- Stiffens the thin steel lid of a parts washer, and takes the push of the stay that holds the lid open.
- Datum: the flat underside of the lid's raised middle, 738 mm long, on a line 288 mm in front of the hinge.
- The stay's head is 21 mm wide and rounded to 7 mm about a 5 mm pin. The pin lies 22 mm below the datum, parallel to the hinge, midway along the lid. The head turns by about 8° as the lid moves.
- The stay pushes away from the hinge, nearly along the lid: 238 N shut, 165 N open. Open, 23 N of it acts square to the lid.
- With the lid shut, the tank's rounded rim leaves 10.5 mm below the datum at 368 mm from the middle.
- Vapour and splashes of degreaser.
- One per washer, 20,000 a year.

One pressing does both jobs: a hat section across the lid, with two lugs folded out of its crown. Separate lugs would mean two more welded pieces whose holes had to line up. It is 1.5 mm DC01 from a progressive die. Bare, it would rust in the degreaser's vapour, so it is painted with the lid after welding.

The hat is 736 mm long, so it supports nearly the whole raised middle. It is 10 mm deep, which just clears the tank's rim. Its 18 mm flanges give room for spot welds to the lid.

The lugs stand 22.2 mm apart, 0.6 mm clear of the stay's head on each side. Their 5.5 mm holes lie 12 mm below the crown, so the rounded head turns with 5 mm to spare.

The push runs along the lid, so the lugs are long in that direction, 33 mm. Each takes 119 N at a 12 mm lever: 1.4 N m on 272 mm³, or 5 MPa. Under the pin, 119 N on 5 x 1.5 mm is 16 MPa.

The weak spot is the crown between the lugs' two windows, a strip 19 mm wide. The two lugs together twist it with 2.9 N m. If the hat's sides, 66 mm apart, merely prop the crown, each bears 43 N. At the front of the lugs, 26 mm from the side, that makes 1.1 N m on 7.1 mm³, or 157 MPa. DC01 may begin to yield at 140 MPa, but even then the strip folds only at 1.5 N m, and the welded sides also steady the crown's edges. It holds, with about a third in hand, so the windows must not grow toward each other.

The model, in build123d:

```python
"""Stiffener."""

from build123d import *

TIP_R = 3
HAT_L = 736
HAT_W = 68
HAT_FLANGE = 18
HAT_H = 10
HAT_T = 1.5
LUG_GAP, LUG_H, LUG_L, LUG_END, LUG_PIN = 22.2, 19, 33, 7, 12
LUG_ROOT, RELIEF = 9.5, 2
PIN_HOLE = 5.5


def outline(*corners):
    """A face through (x, y) or (x, y, radius) corners."""
    with BuildSketch() as face:
        Polygon(*[c[:2] for c in corners], align=None)
        for x, y, radius in (c for c in corners if len(c) == 3):
            fillet(face.vertices().sort_by_distance((x, y, 0))[0], radius)
    return face.sketch


def bent(t, *points, r=None):
    """The section of bent sheet about its middle line; the inside radius is t unless given."""
    with BuildSketch() as section:
        with BuildLine():
            FilletPolyline(*points, radius=(r or t) + t / 2)
        trace(line_width=t)
    return section.sketch


def lug_window():
    front, back, end = -LUG_END - RELIEF, LUG_L - LUG_END + RELIEF, LUG_ROOT + LUG_H + RELIEF
    return [(LUG_ROOT, back), (end, back, 2), (end, front, LUG_END), (LUG_ROOT, front)]


t, side, top = HAT_T, HAT_W / 2 - HAT_T / 2, HAT_H - HAT_T / 2
with BuildPart() as hat:  # the crown's outer face lies on z = 0, the hinge toward +y
    with BuildSketch(Plane.YZ):
        add(bent(t, (-HAT_W / 2 - HAT_FLANGE, top), (-side, top), (-side, t / 2), (side, t / 2), (side, top), (HAT_W / 2 + HAT_FLANGE, top)))
    extrude(amount=HAT_L / 2)
    fillet(hat.edges().filter_by(Axis.Z).group_by(Axis.X)[-1].group_by(SortBy.DISTANCE)[-1], TIP_R)
    with BuildSketch():  # the lug is folded out of the crown
        add(outline(*lug_window()))
    extrude(amount=t, mode=Mode.SUBTRACT)
    with BuildSketch(Plane.XZ.offset(LUG_END)):
        add(bent(t, (0, t / 2), (LUG_GAP / 2 + t / 2, t / 2), (LUG_GAP / 2 + t / 2, t - LUG_H)))
    extrude(amount=-LUG_L)
    fillet(hat.edges().filter_by(Axis.X).group_by(Axis.Z)[0], LUG_END - 1)
    with Locations(Plane.YZ), Locations((0, -LUG_PIN)):
        Hole(PIN_HOLE / 2)
    mirror(about=Plane.YZ)

result = hat.part
```
